Four of these hang a multicopter's cabin under its rotor head, so sixteen are needed a year. Each stands between the top of a 40 x 40 x 3 mm aluminium tube and the underside of a 4.76 mm hub plate, 175.7 mm higher. The tube has an 18 mm hole in its upper wall and an 11 mm hole in its lower one; an M10 x 25 screw comes up through the lower wall, and another comes down through the plate. On its way the post passes 32 mm holes in the roof skin. At full thrust it is pulled with 1.26 kN. In a hard landing it is pressed with 1.9 kN while the plate, which stays level, pushes 0.7 kN sideways.

Sideways load governs. With both ends held upright, 0.7 kN over 176 mm gives 62 N m at each end. The weakest place is where the post narrows to enter the tube: 17.7 mm across, 544 mm³, so 113 MPa against 240 for 6061-T6. For that reason the lower M10 hole is 28 mm deep and ends 9 mm below the shoulder, which leaves this section solid.

The narrow foot is 37 mm long and reaches the inside of the lower wall. The screw then clamps that wall against the foot and can't squash the tube. Shoulder and foot both touch at nominal size, so the length between them needs a close tolerance.

Above the tube the post is 30 mm thick, which gives a broad seat under the plate and leaves 1 mm in the roof's holes. Everything is round about one axis, so it is turned from bar, with an M10 hole in each end.

CAD program (build123d, mm):

```python
"""Post. Hangs the cabin under the hub; its foot reaches through the post beam to the lower wall"""

from math import radians, tan
from build123d import *

ARM_RISE = 3
HUB_Z = 1608
CLAMP_R = (120, 280)
POST_D = 30
POST_SPIGOT = 18
PLATE_T = 4.76
PLATE_GAP = 116
TUBE = 30
TUBE_WALL = 3
RAIL_Z = 1325
POST_BEAM = 40


def outline(points, r=0):
    """A flat face through the corners, anticlockwise, each rounded to r."""
    area = sum(a[0] * b[1] - a[1] * b[0] for a, b in zip(points, [*points[1:], points[0]]))
    with BuildSketch() as s:
        Polygon(*(points if area > 0 else points[::-1]), align=None)
        if r:
            fillet(s.vertices(), r)
    return s.sketch


def lathe_line(corners):
    """Corners as (r, z); a third number breaks that corner with a chamfer."""
    points = []
    for before, corner, after in zip([corners[-1], *corners], corners, [*corners[1:], corners[0]]):
        here = Vector(corner[:2])
        ends = [here + (Vector(other[:2]) - here).normalized() * corner[2] for other in (before, after)] if corner[2:] else [here]
        points += [(end.X, end.Y) for end in ends]
    return points


def section(corners):
    """Half the section of a turned piece, ready to revolve about z."""
    return Plane.XZ * outline(lathe_line(corners))


RISE = tan(radians(ARM_RISE))
MID_R = sum(CLAMP_R) / 2
PLATE_Z = [HUB_Z + MID_R * RISE - PLATE_GAP / 2 - PLATE_T, HUB_Z + MID_R * RISE + PLATE_GAP / 2]  # undersides
POST_BEAM_Z = RAIL_Z + (TUBE + POST_BEAM) / 2
POST_FOOT, POST_H = POST_BEAM - TUBE_WALL, PLATE_Z[0] - POST_BEAM_Z - POST_BEAM / 2
POST_PROFILE = [(5, -POST_FOOT), (POST_SPIGOT / 2 - 0.15, -POST_FOOT, 0.8), (POST_SPIGOT / 2 - 0.15, 0), (POST_D / 2, 0), (POST_D / 2, POST_H, 0.5), (5, POST_H), (5, POST_H - 28), (0, POST_H - 28), (0, 28 - POST_FOOT), (5, 28 - POST_FOOT)]

with BuildPart() as p:
    revolve(section(POST_PROFILE))

result = p.part
```
